Each arm of the robot hangs on two short members that reach into the body. Measure from the side face of the arm's 20 mm square tube, inward.

A mounting block lies behind the member from 76 to 146. M6 screws come through it at 101 and 136 into a tapped steel bar, 15 × 8 × 55, which sits inside the member against its rear wall and ends flush with it at 146. A frame plate lies 14 mm from the axis, above or below, and must not be touched. The body's skin has a 36 mm hole on the axis.

In the worst case the arm pulls forward with 473 N and down with 85 N, both 10 mm outside the datum. Output is 100 robots a year with four of these each.

The bar inside asks for a hollow section, and the arm for one as wide as itself. So this is 20 × 20 × 1.5 mm S235 tube, sawn square to 146 mm. Its 17 mm bore takes the 15 mm bar, and its outside stays 4 mm off the frame plate.

Only the rear wall is drilled, with two 6.6 mm holes at 101 and 136, since the threads are in the bar.

The outer hole is the weak section. The forward pull gives 473 × 0.111 = 52.5 N m there, on about 460 mm³ with the hole taken out: 114 MPa. The downward load adds about 16 MPa. Together that is a little over half the yield, without counting the bar.

Both ends are plain cuts, so one piece fits all four places. Powder coat follows welding.

The part in CadQuery (millimetres):

```python
"""Stub. Runs from the side face of the arm's tube, along z, into the body; y points to the rear.

STUB_Y, STUB_SCREW_Y and LIMB_Y (the middle of the arm's tube) are measured from the robot's middle.
"""

import cadquery as cq

CLEAR = {3: 3.4, 4: 4.5, 5: 5.5, 6: 6.6}  # ISO 273 medium
TUBE, TUBE_WALL, TUBE_R = 20, 1.5, 2.5  # this tube, as wide as the arm's: width, wall, corner radius
STUB_Y = 35
STUB_SCREW_Y = (45, 80)
LIMB_Y = 191


def square_tube(length, size=TUBE, wall=TUBE_WALL):
    inner = size - 2 * wall
    bore = cq.Workplane("XY").rect(inner, inner).extrude(length).edges("|Z").fillet(TUBE_R - wall)
    return cq.Workplane("XY").rect(size, size).extrude(length).edges("|Z").fillet(TUBE_R).cut(bore)


screw_holes = (
    cq.Workplane("XZ", origin=(0, TUBE / 2, 0))
    .pushPoints([(0, LIMB_Y - TUBE / 2 - y) for y in STUB_SCREW_Y])
    .circle(CLEAR[6] / 2)
    .extrude(TUBE / 2)
)

stub = square_tube(LIMB_Y - TUBE / 2 - STUB_Y).cut(screw_holes)

result = stub
```
